- Staff move a large ceiling-hung display by the tubular hoop round it. This is the soft handle on each upright of the hoop.
- Heights are from the display's middle.
- Hoop tube: 30 mm outside, straight from −380 to +387 mm, with bends of 90 mm centre-line radius beyond. The handle must go on over a bend, since the hoop is made in one piece.
- Two metal stays on the display's side steady the upright. Each has a hollow of 21 mm radius about the tube's axis, from 186 to 274 mm above the middle and the same below. The handle lies in these hollows, and must keep metal off metal.
- Gloved hands, disinfectant, no sharp ends.
- 600 a year.

One elastic sleeve can be both handle and cushion. The hollows ask for 42 mm outside and the tube for 30 mm inside, which leaves a 6 mm wall: thick enough to feel soft, and to damp the hoop against its stays.

Going round the 90 mm bend stretches the outer skin by 21 / 90 = 23%. A rigid plastic tube would not follow, but a thermoplastic elastomer does. It is also easy to wipe, and glue keeps it from turning.

The section is constant, so the piece is cut from extruded hose and needs no mould. It is 560 mm long, from −280 to +280 mm. That runs 6 mm past the outer end of each stay, so no stay bears on a cut edge, and leaves 372 mm free between them for the hands. Both ends stay on the straight part of the tube.

The part in CadQuery (millimetres):

```python
"""Hoop grip."""

import cadquery as cq

HOOP_D = 30


def make_tube_piece(d, wall, z0, z1):
    """A tube of outside diameter d, from z0 to z1."""
    return (
        cq.Workplane("XY")
        .workplane(offset=z0)
        .circle(d / 2)
        .circle(d / 2 - wall)
        .extrude(z1 - z0)
    )


HOOP_GRIP = (HOOP_D + 12, 6, -280, 280)

result = make_tube_piece(*HOOP_GRIP)
```
